An optical converter sits at the tail of a fibre-linked drone. This part covers it and carries the motor lock-out button. Datum: the centre of the cover, on the top of the plate below; x to the left, y aft, z up.

- It closes on a separate floor, 91.4 × 77.4 × 2.5 mm, with M3 screws from below at (±39, −31) and (±39, 9). At x = 4 the floor's rear edge has a tab, 9 mm wide and 8.7 mm high, that reaches to y = 41 and keeps dust out under the receptacle.
- The converter is already on the floor, centred on (4, 19). It measures 42 × 38 × 13 mm, 58 mm across its ears, and its top is at z = 19.5. Its fibre receptacle, 8 mm across, points aft at x = 4, z = 13 and ends at y = 47. At least 5 mm of it must stay outside for a plug's nut.
- Standoffs, 6 mm across, at (±26.5, −23) carry a deck at z = 30, which must not touch the cover.
- Button: M8 body 16 mm long, flange 10.5 × 1 mm, on the right side at y = 23, z = 21. A thumb presses it with up to 50 N, and only with the rotors at rest: the rear right propeller sweeps about 20 mm above it.
- Two flat bundles of leads enter from the front.
- Sun and dust. 3,000 a year.

The receptacle sticks out behind, so a closed rear wall could not go on. I leave the cover open below and give that wall a slot from its lower edge up. The cover then drops straight over the converter. The slot's sides lean 4 degrees, so the mould shuts there without a slide.

The box is 96 × 82 mm and 29.6 mm high, 0.4 mm under the deck, in 2 mm ASA. The rear wall's outer face is at y = 41, which leaves 6 mm of the receptacle outside for the plug's nut.

Four bosses hang from the ceiling to the floor's top. They are about 25 mm long, so each is tied to a side wall by a 1.5 mm rib and cored above its insert.

At the button the wall is 3.5 mm thick and flat inside for the nut. This pad runs up to the ceiling, so it draws with the core. Only the button's hole and the 24 × 6 mm lead port need slides.

The part in CadQuery (millimetres):

```python
"""Link box. Open below and screwed to its floor; the two rear spacers pass through it."""

import math
import cadquery as cq

CORNERS = [(1, -1), (-1, -1), (-1, 1), (1, 1)]  # front left, front right, rear right, rear left
SIDES = (1, -1)
INSERT_D = 4
INSERT_LONG = 6
INSERT_SPARE = 1.2
DRAFT, SLIM_DRAFT, SHUT_DRAFT = 1, 0.5, 4  # degrees: as a rule, on faces that show or fit, and where the mould shuts on itself
BOSS_D = 8
RIB_T = 1.5
CORNER_R = 1.2
PLAY = 0.3
BAY_H = 30
HOUSING_H = BAY_H - 0.4  # the deck bears on its spacers alone
END_SPACER = (26.5, 116)
SPACER_D = 6
BOX_W, BOX_L, BOX_Y, BOX_WALL, FLOOR_T = 96, 82, 139, 2, 2.5
BOX_SCREWS = [(s * 39, y) for y in (-31, 9) for s in SIDES]
BOX_PORT, BOX_PORT_X, BOX_PORT_Z = (24, 6), -2, 21
CONVERTER_AT = (4, 19)
BOSS_H = 4
FIBRE_PORT_Z = 6.5
FIBRE_PORT_D = 8
BUTTON_Y = 23
BUTTON_Z = 21
BUTTON_BODY, BUTTON_FLANGE, BUTTON_SEAT, BUTTON_PAD = (8, 16), (10.5, 1), 3.5, 7  # panel switch: M8 x 0.75
CONVERTER_Z = FLOOR_T + BOSS_H


def turned(profile):
    """A body of revolution about z, from points (r, z)."""
    return cq.Workplane("XZ").polyline(profile).close().revolve(360, (0, 0, 0), (0, 1, 0))


def slope(degrees):
    return math.tan(math.radians(degrees))


def boss(height):
    """Round an insert, from its face at z = 0 down; it widens toward its root."""
    return turned([(0, 0), (BOSS_D / 2, 0), (BOSS_D / 2 + height * slope(DRAFT), -height), (0, -height)])


def insert_hole(length, depth=0):
    """The seat of a heat-set insert, from z = 0 down, with a lead-in; a slimmer pin cores a tall boss on to depth."""
    seat = length + INSERT_SPARE
    mouth, low = (INSERT_D / 2 + (length / 3 - z) * slope(SLIM_DRAFT) for z in (0.3, seat))
    floor = [(low - 0.2, -seat), (low - 0.2 - (depth - seat) * slope(DRAFT), -depth), (0, -depth)] if depth > seat + 1 else [(0, -seat)]
    return turned([(0, 0.1), (INSERT_D / 2 + 0.4, 0.1), (mouth, -0.3), (low, -seat), *floor])


END_SPACERS = [(sx * END_SPACER[0], sy * END_SPACER[1]) for sx, sy in CORNERS]
BOX_SPACERS = [(x, y - BOX_Y) for x, y in END_SPACERS[2:]]


def fibre_slot():
    """With it the cover drops over the fibre receptacle."""
    x, z, r = CONVERTER_AT[0], CONVERTER_Z + FIBRE_PORT_Z, FIBRE_PORT_D / 2 + PLAY
    half = r + z * slope(SHUT_DRAFT)
    lean = math.acos(r / math.hypot(half, z)) - math.atan2(z, half)  # where the flanks touch the round top
    dx, dz = r * math.cos(lean), r * math.sin(lean)
    return (
        cq.Workplane("XZ", origin=(0, BOX_L / 2, 0))
        .moveTo(x - half, 0)
        .lineTo(x + half, 0)
        .lineTo(x + dx, z + dz)
        .threePointArc((x, z + r), (x - dx, z + dz))
        .close()
        .extrude(BOX_WALL + 1, both=True)
    )


ceiling, wall = HOUSING_H - BOX_WALL, BOX_W / 2 - BOX_WALL
room = (
    cq.Workplane()
    .placeSketch(cq.Sketch().rect(2 * wall, BOX_L - 2 * BOX_WALL).vertices().fillet(CORNER_R + 0.3))
    .extrude(ceiling, taper=SLIM_DRAFT)
    .faces(">Z").edges().fillet(1)
)
box = (
    cq.Workplane()
    .placeSketch(cq.Sketch().rect(BOX_W, BOX_L).vertices().fillet(2.5))
    .extrude(HOUSING_H, taper=SLIM_DRAFT)
    .faces(">Z").edges().chamfer(0.5)
    .cut(room)
)

# bosses, each tied to the wall by a rib
upturned_boss = boss(ceiling - FLOOR_T + 1).rotate((0, 0, 0), (1, 0, 0), 180)
for x, y in BOX_SCREWS:
    box = box.union(upturned_boss.translate((x, y, FLOOR_T)))
ribs = (
    cq.Workplane(origin=(0, 0, ceiling + 1))
    .pushPoints([(math.copysign(wall - 1.5, x), y) for x, y in BOX_SCREWS])
    .rect(5, RIB_T)
    .extrude(FLOOR_T - ceiling, taper=SLIM_DRAFT)
)
box = box.union(ribs)
upturned_hole = insert_hole(INSERT_LONG, ceiling - FLOOR_T).rotate((0, 0, 0), (1, 0, 0), 180)
for x, y in BOX_SCREWS:
    box = box.cut(upturned_hole.translate((x, y, FLOOR_T)))

spacer_holes = (
    cq.Workplane(origin=(0, 0, -1))
    .pushPoints(BOX_SPACERS)
    .circle(SPACER_D / 2 + PLAY)
    .extrude(HOUSING_H + 2)
)
port = (  # leads to the flight controller
    cq.Workplane("XZ", origin=(0, -BOX_L / 2, 0))
    .center(BOX_PORT_X, BOX_PORT_Z)
    .slot2D(*BOX_PORT)
    .extrude(-BOX_WALL - 1)
)
box = box.cut(spacer_holes).cut(port).cut(fibre_slot())

button_seat = (  # seat of the stop button's nut
    cq.Workplane(origin=(0, 0, ceiling + 1))
    .center(BUTTON_SEAT - BOX_W / 2 - (BUTTON_SEAT - 1) / 2, BUTTON_Y)
    .rect(BUTTON_SEAT - 1, 2 * BUTTON_PAD)
    .extrude(BUTTON_Z - BUTTON_PAD - ceiling - 1, taper=SLIM_DRAFT)
)
button = cq.Workplane("YZ", origin=(-BOX_W / 2, BUTTON_Y, BUTTON_Z))
box = (
    box.union(button_seat)
    .cut(button.circle((BUTTON_BODY[0] + PLAY) / 2).extrude(BUTTON_SEAT + 0.5, both=True))
    .cut(button.circle(BUTTON_FLANGE[0] / 2 + PLAY).extrude(BUTTON_FLANGE[1], both=True))
)

result = box
```
